A servo steers a wheel fork through two spur gears; this part hangs the servo on the frame. Datum: x from the steering axis toward the frame's open side, y across its flanges, z = 0 at the servo's top.

- Frame: flanges 43 mm apart inside, ending at x = 24, with 4.1 mm holes at x = 16, z = -4.2 and -20.2.
- Bearing blocks lie above z = 0.3 and below z = -24.7. A 32 mm sleeve stands on the axis between them.
- Servo: case 20 x 40 mm, centred at x = 38.4, y = -10, and fitted from below or from the open side. Its tabs are 54 mm long, top face at z = -8.8, with 4.5 mm holes on 10 x 48.
- The gears' 38.4 mm centres must hold without adjustment, against 172 N along y, reversing, and 63 N parting them, at z = 13.5.
- Guide the servo's four 1.4 mm wires up near x = 27, y = 23.
- 100 a year.

What matters most is where the servo sits, so the part locates it by faces and leaves the screws to clamp. The window's back wall at x = 28.4 sets the gear centres. Its ends, 0.1 mm clear of the case, take the reversing force. The deck's holes sit 0.2 mm nearer the axis than the tabs' holes, so the screw shanks stop the servo from sliding outward.

An 8.8 mm deck fills the height above the tabs, and a 2.2 mm gusset at each end carries it. Behind it a saddle 42.9 mm wide goes between the flanges, with a 1 mm lead-in and a 17 mm radius that clears the sleeve by 1 mm.

This shape prints in PETG without a tool. Threads in PETG are weak and threadlocker cracks it, so all eight M4 screws get lock nuts, pushed into slots in the saddle and pockets in the deck. A slotted finger at the deck's end guides the wires.

CAD program (CadQuery, mm):

```python
"""Servo bracket. The origin is on the steering axis, level with the deck's top."""

from math import sqrt
import cadquery as cq

PRINT_PLAY = 0.3
PUSH_PLAY = 0.2
CHANNEL_W = 48
CHANNEL_WALL = 2.5
Z_CHANNEL = 79.3
GRID = 8
GRID_HOLE = 4.1
SCREW_X = 2 * GRID
BLOCK_W = CHANNEL_W - 2 * CHANNEL_WALL - 0.1
Z_BRACKET_SCREWS = [Z_CHANNEL + GRID * row for row in (2, 4)]
RING_LAND = 32
GEAR_MODULE = 0.8
GEAR_TEETH = 48
GEAR_CENTRES = GEAR_MODULE * GEAR_TEETH
SERVO_W = 20
SERVO_L = 40
SERVO_Y = -10
SERVO_HOLES = [(x * 5, SERVO_Y + y * 24) for x in (-1, 1) for y in (-1, 1)]
SERVO_TAB_HOLE = 4.5
Z_BRACKET, BRACKET_H, DECK_T, SADDLE_R = 115.5, 24.4, 8.8, RING_LAND / 2 + 1
BRACKET_L, BRACKET_BACK, BRACKET_NOSE, BRACKET_EDGE, GUSSET_T = 60, 23, 11, 0.9, 2.2
BRACKET_FRONT = GEAR_CENTRES + SERVO_W / 2
BRACKET_WALL = GEAR_CENTRES - SERVO_W / 2
SADDLE_W, SADDLE_LEAD = BLOCK_W, 1  # the flanges close on it as they do on the blocks
NUT_AF, NUT_H, NUT_PLAY, NUT_WALL, SIDE_HOLE_DEPTH = 7, 5, 0.1, 2.8, 9.8
DECK_HOLES = [(GEAR_CENTRES + x - (SERVO_TAB_HOLE - GRID_HOLE) / 2, y) for x, y in SERVO_HOLES]
LEAD_X = 27.3
LEAD_Y = 23.3
FINGER, FINGER_H, LEAD_SLOT = (9, 9.5), 6, (6.6, 2)


def nut_pocket(seat, way, depth):
    """A hexagon, corners on x, that is open along x (way 0) or at the flat that looks that way."""
    across = NUT_AF + NUT_PLAY
    mouth = (
        cq.Workplane(seat)
        .transformed(rotate=(0, 0, way))
        .center(0.35 * across, 0)
        .rect(0.7 * across, across / sqrt(3) if way else across)
        .extrude(depth)
    )
    return cq.Workplane(seat).polygon(6, 2 * across / sqrt(3)).extrude(depth).union(mouth)


far_end = SERVO_Y + BRACKET_L / 2
bracket = (
    cq.Workplane("XZ", origin=(0, far_end, 0))
    .polyline([(BRACKET_BACK, -BRACKET_H), (BRACKET_WALL, -BRACKET_H), (BRACKET_FRONT, -DECK_T), (BRACKET_FRONT, 0), (BRACKET_BACK, 0)])
    .close()
    .extrude(BRACKET_L)
    .edges("#Y or (<X and <Z)")
    .chamfer(BRACKET_EDGE)
)

# Room for the servo's case in the deck, and for its tabs between the gussets
servo = cq.Workplane("XY", origin=(BRACKET_WALL, SERVO_Y, -BRACKET_H)).box(
    SERVO_L, SERVO_L + PUSH_PLAY, BRACKET_H, centered=(False, True, False)
)
tabs = cq.Workplane("XY", origin=(BRACKET_WALL, SERVO_Y, -DECK_T - BRACKET_H)).box(
    SERVO_L, BRACKET_L - 2 * GUSSET_T, BRACKET_H, centered=(False, True, False)
)
bracket = bracket.cut(servo).cut(tabs)

# The saddle between the flanges, and the groove that takes the near flange's edge
saddle = (
    cq.Workplane("XY", origin=(BRACKET_NOSE, 0, -BRACKET_H))
    .box(CHANNEL_W / 2 - BRACKET_NOSE, SADDLE_W, BRACKET_H, centered=(False, True, False))
    .edges("|Z and <X")
    .chamfer(SADDLE_LEAD)
    .cut(cq.Workplane("XY").circle(SADDLE_R).extrude(-BRACKET_H))
)
groove_w = (CHANNEL_W - SADDLE_W) / 2 + PRINT_PLAY
groove = cq.Workplane(
    "XY", origin=(CHANNEL_W / 2 + PRINT_PLAY - CHANNEL_WALL, -SADDLE_W / 2 - groove_w, -BRACKET_H)
).box(CHANNEL_WALL, groove_w, BRACKET_H, centered=False)
bracket = bracket.union(saddle).cut(groove)

# A finger holds the servo's lead against the far flange
finger = cq.Workplane("XY", origin=(CHANNEL_W / 2 + PRINT_PLAY, far_end - GUSSET_T, -FINGER_H)).box(
    *FINGER, FINGER_H, centered=False
)
lead_slot = (
    cq.Workplane("XY")
    .center(LEAD_X - LEAD_SLOT[0] / 2, LEAD_Y)
    .rect(2 * LEAD_SLOT[0], LEAD_SLOT[1])
    .extrude(-FINGER_H)
)
bracket = bracket.union(finger.cut(lead_slot))

# Lock nuts are pushed into slots in the saddle and pockets in the deck
for side in (-1, 1):
    for z, out in zip(Z_BRACKET_SCREWS, (-1, 1)):
        seat = cq.Plane(
            origin=(SCREW_X, side * (SADDLE_W / 2 - NUT_WALL), z - Z_BRACKET),
            xDir=(0, 0, out),
            normal=(0, -side, 0),
        )
        bracket = bracket.cut(nut_pocket(seat, 0, NUT_H + PRINT_PLAY))
    side_holes = (
        cq.Workplane("XZ", origin=(0, side * SADDLE_W / 2, 0))
        .pushPoints([(SCREW_X, z - Z_BRACKET) for z in Z_BRACKET_SCREWS])
        .circle(GRID_HOLE / 2)
        .extrude(side * SIDE_HOLE_DEPTH)
    )
    bracket = bracket.cut(side_holes)
for x, y in DECK_HOLES:
    seat = cq.Plane(origin=(x, y, -NUT_H), xDir=(1, 0, 0), normal=(0, 0, 1))
    bracket = bracket.cut(nut_pocket(seat, -90 if y > SERVO_Y else 90, NUT_H))
bracket = bracket.cut(cq.Workplane("XY").pushPoints(DECK_HOLES).circle(GRID_HOLE / 2).extrude(-DECK_T))

result = bracket
```
